A belt on one side of a robot's wrist must drive a reducer on the other, and this shaft links them. Along its axis, from the wrist centre: the reducer's socket, splined with 22 teeth of module 0.6, lies from −122 to −92 mm, followed by a plain 15.05 mm bore to −78. Oil seals for a 15 mm shaft run at −72 to −65 and at 26 to 29. A hollow shaft of 17 mm bore surrounds it from 29 to 139. The pulley, 15 mm bore with a 5 mm key, sits at 141 to 170, and a 15 × 42 × 13 ball bearing at 172 to 185. The shaft goes in from the reducer's side, pulley end first. It carries 32 N m at 3,400 rpm. We need 1,000 a year.

Because it is pushed through two seals and a hollow shaft from one side, the shaft keeps a single diameter, 15.011 mm, from the reducer's plain bore to its far end. That diameter grips the bearing's inner ring lightly and leaves 1 mm all round inside the hollow shaft.

The pulley end must not cut the two seals on its way in. A plain chamfer of 0.5 mm at 45° would leave 14.0 mm across where the lip of a 15 mm seal needs 13 mm or less, and the open keyseat follows. That end therefore has a taper of 1.2 mm a side at 20°, 3.3 mm long, which starts at 12.6 mm across; 9.7 mm of the bearing's seat remains. A thin plastic sleeve covers the keyseat while the shaft goes in, and is drawn off beyond the hollow shaft.

C45 bright bar is close to size already. It is hardened from seal to seal, so the lips cannot wear a groove, and then ground.

The spline has a 14.4 mm tip and is 20 mm long. A 10 mm neck behind it lets the hob run out. The neck is 11.5 mm thick, where 32 N m gives 107 MPa of shear.

A keyseat 20 mm long and 3 mm deep lies at the middle of the pulley. The shaft ends flush with the bearing at 185 mm, for a length of 306.7 mm.

The model, in FreeCAD:

```python
"""A5 cross shaft."""

import math
import FreeCAD as App
import Part
from FreeCAD import Vector

LEAD = 0.5  # lead-in chamfer
SEAL_LEAD = 1.2  # lead-in where a seal passes, a side
TURNED_LEAD = 20  # its angle
SEAT = 0.011  # interference of a bearing ring
KEY = {"w": 5, "sunk": 3, "l": 20}  # DIN 6885
SPLINE_TEETH = 22  # greased, with half of them bearing, 25 MPa at most at a wrist motor's 32 N m
SPLINE_M = 0.6
SPLINE_PLAY = 0.06
SPLINE_NECK = 10
X, Z = Vector(1, 0, 0), Vector(0, 0, 1)
A5_SEAT = -134
BELT_RIM = 140
BELT_PLANE = 141
COVER_BEARING = 32
INNER_D = 15
PULLEY_W = 29
BEARING_W = 13  # 6302
REDUCER_SOCKET = (12, 42)  # the splined length of the reducer's input


def keyseat(d, z):
    r, half = KEY["w"] / 2, (KEY["l"] - KEY["w"]) / 2
    x = d / 2 - KEY["sunk"]
    a, b = Vector(x, -r, z - half), Vector(x, -r, z + half)
    c, e = Vector(x, r, z + half), Vector(x, r, z - half)
    slot = Part.Wire([
        Part.makeLine(a, b),
        Part.Arc(b, Vector(x, 0, z + half + r), c).toShape(),
        Part.makeLine(c, e),
        Part.Arc(e, Vector(x, 0, z - half - r), a).toShape(),
    ])
    return Part.Face(slot).extrude(X * (KEY["sunk"] + 1))


def involute_gap(teeth, module, backlash, depth):
    """(radius, half angle) of a tooth gap's flank: at the root, the start of the involute, the pitch circle and just over the tip."""
    pitch, tan = teeth * module / 2, math.tan(math.radians(20))
    base = pitch * math.cos(math.radians(20))

    def half(r):
        roll = math.sqrt(max(r / base, 1) ** 2 - 1)
        return math.pi / 2 / teeth + backlash / 2 / pitch + roll - math.atan(roll) - tan + math.atan(tan)
    return [(r, half(r)) for r in (pitch - depth * module, max(base, pitch - module), pitch, pitch + 1.1 * module)]


def tooth_gaps(teeth, z0, z1, backlash, module):
    flank = involute_gap(teeth, module, backlash, 1.25)
    up = [Vector(r * math.cos(a), r * math.sin(a), z0) for r, a in flank]
    down = [Vector(p.x, -p.y, z0) for p in up]
    beyond = Vector(up[3].x + module, 0, z0)
    gap = Part.Wire([
        Part.makeLine(up[1], up[0]),
        Part.makeLine(up[0], down[0]),
        Part.makeLine(down[0], down[1]),
        Part.Arc(down[1], down[2], down[3]).toShape(),
        Part.makeLine(down[3], beyond),
        Part.makeLine(beyond, up[3]),
        Part.Arc(up[3], up[2], up[1]).toShape(),
    ])
    cutter = Part.Face(gap).extrude(Z * (z1 - z0))
    return [cutter.rotated(Vector(0, 0, 0), Z, 360 * (k + 0.5) / teeth) for k in range(teeth)]


tip, shoulder = (A5_SEAT + z + 0.3 for z in REDUCER_SOCKET)
top = BELT_RIM + COVER_BEARING + BEARING_W
neck = shoulder - SPLINE_NECK
r_spline = SPLINE_M * (SPLINE_TEETH + 2) / 2
r_neck = round(SPLINE_M * (SPLINE_TEETH - 2.5) - 0.2, 1) / 2
r_shaft = (INNER_D + SEAT) / 2
r_spline = round(2 * r_spline, 1) / 2

# (radius, height); the pulley end passes two seals, with a thin sleeve over its keyseat
profile = [
    (0, tip),
    (r_spline - LEAD, tip),
    (r_spline, tip + LEAD),
    (r_spline, neck),
    (r_neck, neck),
    (r_neck, shoulder),
    (r_spline, shoulder),
    (r_shaft, shoulder + r_shaft - r_spline),
    (r_shaft, top - SEAL_LEAD / math.tan(math.radians(TURNED_LEAD))),
    (r_shaft - SEAL_LEAD, top),
    (0, top),
]
# drawn along y, so that the seam falls in a tooth gap
points = [Vector(0, r, z) for r, z in profile]
shaft = Part.Face(Part.makePolygon(points + points[:1])).revolve(Vector(0, 0, 0), Z, 360)

shaft = shaft.cut(keyseat(INNER_D, BELT_PLANE + PULLEY_W / 2))

# the cutters run out past the tip and into the neck
shaft = shaft.cut(tooth_gaps(SPLINE_TEETH, tip - 1, neck + 1, SPLINE_PLAY, SPLINE_M))

result = shaft.removeSplitter()
Part.show(result)
```
